When a laden cargo carrier of 620 kg grounds on a stone, this part takes the blow and the wear instead of the floor. It sits against the flat underside of a 2.5 mm steel floor, its middle 120 mm beside the vehicle's centreline, under a rubber battery pad 60 mm wide and 330 mm long that lies on the floor's upper face. The whole vehicle may rest on one of these, 12 kN with a jolt, and it slides over obstacles both forwards and backwards. It may hang 40 mm below the floor at most and reach 450 mm either way from the middle; it works in mud and water, which must drain out, and people clean under it by hand. We need 300 a year.

The part must spread a stone's push into a thin floor and slide off in both directions. A channel of 2 mm S355, laser cut and bent, does this with little weight: 60 mm wide to match the pad, 30 mm deep, its open side welded to the floor by both flanges. If 50 mm of its length carries everything, the flanges see 12,000 / (2 x 2 x 50) = 60 MPa. A stone that bears on the back between them dents it, sharp or not. The sheet's plastic moment is 355 x 2 x 2 / 4 = 355 N mm per mm, so 50 mm of the back, held by flanges 56 mm apart, gives way at about 8 x 355 x 50 / 56 = 2,500 N, less than half the vehicle's weight. That is still better than denting the floor.

The straight part is 640 mm long, nearly twice the pad's length. At each end the back turns up at 30 degrees to the floor, so there is no step to catch. The flanges run on beside these ramps with a 2 mm gap, through which water drains. The cut edges along the ramps, round the notches where they begin and at the tips are broken by 0.4 mm for the hands that clean there. Breaking only the long edges along the ramps would leave 14 mm of sharp flange in each notch and a sharp tip 52 mm wide on each ramp. The tips of the flanges are also cut with a 1 mm round. The edges are broken on the flat blank, before it is bent, while a tool still reaches both faces.

CAD program (FreeCAD, mm):

```python
"""Skid runner. Its origin is in its own middle, with its back on z = 0 and the floor's underside on z = 30; y runs along the vehicle. Welded under the floor by both flanges, with a ramp at each end; the gaps beside the ramps drain it. The laden vehicle resting on one lifts the floor 4.5 mm, and 8 mm at 2 g."""

import math
import FreeCAD as App
import Part
from FreeCAD import Vector

SIDES = (1, -1)  # left, right
ENDS = (-1, 1)  # front, rear
THIN = 2
EDGE_BREAK = 0.4  # on the cut edges of ramps, notches and tips, made on the flat blank
SKID_W = 60
SKID_H = 30
SKID_Y = 320
SKID_RAMP = 30
X, Y, Z = Vector(1, 0, 0), Vector(0, 1, 0), Vector(0, 0, 1)


def tan(degrees):
    return math.tan(math.radians(degrees))


def sin(degrees):
    return math.sin(math.radians(degrees))


def cos(degrees):
    return math.cos(math.radians(degrees))


def outline(corners, across, origin=Vector(0, 0, 0)):
    """An upright face through corners (u, z), or (u, z, radius) where one is rounded, with u measured across from the origin."""
    points = [origin + across * corner[0] + Z * corner[1] for corner in corners]
    runs = []  # one point at a sharp corner, three along the arc of a rounded one
    for i, corner in enumerate(corners):
        point = points[i]
        if len(corner) == 2:
            runs.append([point])
            continue
        radius = corner[2]
        back = (points[i - 1] - point).normalize()
        ahead = (points[(i + 1) % len(points)] - point).normalize()
        half_angle = back.getAngle(ahead) / 2
        setback = radius / math.tan(half_angle)
        inward = (back + ahead).normalize()
        runs.append([point + back * setback, point + inward * (radius / math.sin(half_angle) - radius), point + ahead * setback])
    edges = []
    for run, following in zip(runs, runs[1:] + runs[:1]):
        if len(run) == 3:
            edges.append(Part.Arc(*run).toShape())
        edges.append(Part.LineSegment(run[-1], following[0]).toShape())
    return Part.Face(Part.Wire(edges))


def channel_section(width, height):
    """A channel bent from thin sheet, its back on z = 0."""
    a, b = width / 2, width / 2 - THIN
    return outline([(-a, height), (-a, 0, 2 * THIN), (a, 0, 2 * THIN), (a, height), (b, height), (b, THIN, THIN), (-b, THIN, THIN), (-b, height)], X)


SKID_HEEL = SKID_Y + 2 * THIN  # where the runner's underside turns up
SKID_RAMP_TOP = SKID_H - THIN * cos(SKID_RAMP)


def skid_cheek(end):
    """Corners (y, z) of a runner's flange beyond the end of its bend."""
    relief, tip = 3 * THIN, SKID_H - THIN
    return [(end * (SKID_HEEL + relief / tan(SKID_RAMP)), relief),
            (end * (SKID_HEEL + tip / tan(SKID_RAMP)), tip, THIN / 2),
            (end * (SKID_HEEL + tip / tan(SKID_RAMP)), SKID_H)]


def broken_sheet(profile, reach, axis):
    """A profile extruded both ways along an axis, with the edges round its two end faces broken, except those that lie on the floor."""
    sheet = profile.translated(axis * -reach).extrude(axis * (2 * reach))
    middle = profile.CenterOfMass
    edges = [e for e in sheet.Edges
             if abs((e.CenterOfMass - middle).dot(axis)) > reach / 2 and e.CenterOfMass.z < SKID_H - EDGE_BREAK]
    return sheet.makeChamfer(EDGE_BREAK, edges)


tip = SKID_HEEL + SKID_RAMP_TOP / tan(SKID_RAMP)
half = [(SKID_HEEL, 0, 2 * THIN), (tip, SKID_RAMP_TOP), (tip - THIN * sin(SKID_RAMP), SKID_H), (SKID_HEEL - THIN * tan(SKID_RAMP / 2), THIN, THIN)]
tip_edge = [(tip, SKID_RAMP_TOP), (tip - EDGE_BREAK * cos(SKID_RAMP), SKID_RAMP_TOP - EDGE_BREAK * sin(SKID_RAMP)),
            (tip - EDGE_BREAK * sin(SKID_RAMP), SKID_RAMP_TOP + EDGE_BREAK * cos(SKID_RAMP))]

# each piece fills the broken edges of the others where they join, so only the open ones stay broken
runner = broken_sheet(channel_section(SKID_W, SKID_H), SKID_Y, Y)
ramps = broken_sheet(outline(half + [(-y, *rest) for y, *rest in reversed(half)], Y), SKID_W / 2 - 2 * THIN, X)
runner = runner.fuse(ramps).removeSplitter()
for side in SIDES:
    cheek = outline(skid_cheek(1) + skid_cheek(-1)[::-1], Y, X * (side * (SKID_W - THIN) / 2))
    runner = runner.fuse(broken_sheet(cheek, THIN / 2, X)).removeSplitter()
for end in ENDS:  # the lower edge across each ramp's tip
    reach = SKID_W / 2 - 2 * THIN
    runner = runner.cut(outline([(end * y, z) for y, z in tip_edge], Y, X * -reach).extrude(X * (2 * reach)))

result = runner.removeSplitter()
Part.show(result)
```
